Grease for a guide block in a linear module arrives at one side of the drive screw, but the block's grease port lies right under the screw. A small piece has to lead it across.

Heights are from the port's face, sideways places from the screw's centre plane:
- Port: at 0, facing up, with a 2.5 x 1 mm O-ring standing in a 0.8 mm deep seat.
- Supply: a passage in the carrier above, at 12 mm to one side, facing down at height 3.1 mm, with the same O-ring in a seat whose floor is at 3.8 mm.
- Screw: its underside is at height 4 mm, and it turns.
- Carrier: open over 17 mm around the screw, solid on both sides of that. A pocket for the piece, 30.2 x 7.2 mm with round ends, lies across it, centred over the port, from height 1 mm to 3.1 mm.

The guide block and the carrier are screwed together over the piece, which only the pocket keeps from shifting sideways. The grease comes from a hand gun, a fraction of a millilitre at a time. Two go into each module, 1,200 a year.

Only 4 mm lie between port and screw, too little for a pipe and fittings, so I make a flat bar with the channel drilled inside. It is 3 mm thick, which fills the height between the two seals but for 0.1 mm of play, so it can't hold the carrier off the guide block, and leaves at least 0.9 mm under the screw.

The bar is 30 mm long and 7 mm wide with round ends. That takes it 6.5 mm under the solid carrier on each side of the opening, so it is backed at both ends and the seals can't tip it.

A 1.55 mm hole enters from above at 12 mm, another leaves from below in the middle, and a cross hole from the end joins them at half height. It leaves about 0.7 mm of metal above and below. A 1.6 mm steel ball, pressed into the end, shuts the drilling. 6061 is easy to drill this fine; the outline is milled and the cross hole drilled in a jig.

The model, in FreeCAD:

```python
"""Grease bridge. Lies along y, with its top at z = 0. The grease comes in above, at one end, and leaves below, in the middle."""

import FreeCAD as App
import Part
from FreeCAD import Vector

DRILL_POINT = 0.3  # its height, in diameters
GREASE_Y = -12
BRIDGE_L = 30
BRIDGE_W = 7
BRIDGE_T = 3
BRIDGE_BORE = 1.55
UP = Vector(0, 0, 1)
DOWN = Vector(0, 0, -1)
SIDE = Vector(0, -1, 0)


def slot(length, width):
    """A face with round ends, along y."""
    r = width / 2
    y = length / 2 - r
    return Part.Face(Part.Wire([
        Part.LineSegment(Vector(r, -y, 0), Vector(r, y, 0)).toShape(),
        Part.Arc(Vector(r, y, 0), Vector(0, y + r, 0), Vector(-r, y, 0)).toShape(),
        Part.LineSegment(Vector(-r, y, 0), Vector(-r, -y, 0)).toShape(),
        Part.Arc(Vector(-r, -y, 0), Vector(0, -y - r, 0), Vector(r, -y, 0)).toShape(),
    ]))


def hole(part, point, normal, d, depth):
    """Drills into a face that looks along the normal."""
    return part.cut(Part.makeCylinder(d / 2, depth, point, normal * -1))


def pointed_hole(part, point, normal, d, depth):
    part = hole(part, point, normal, d, depth)
    tip = Part.makeCone(d / 2, 0, d * DRILL_POINT, point - normal * depth, normal * -1)
    return part.cut(tip)


bridge = slot(BRIDGE_L, BRIDGE_W).extrude(Vector(0, 0, -BRIDGE_T))
bridge = hole(bridge, Vector(0, GREASE_Y, 0), UP, BRIDGE_BORE, BRIDGE_T / 2)
bridge = hole(bridge, Vector(0, 0, -BRIDGE_T), DOWN, BRIDGE_BORE, BRIDGE_T / 2)
bridge = pointed_hole(bridge, Vector(0, -BRIDGE_L / 2, -BRIDGE_T / 2), SIDE, BRIDGE_BORE, BRIDGE_L / 2)

result = bridge.removeSplitter()
Part.show(result)
```
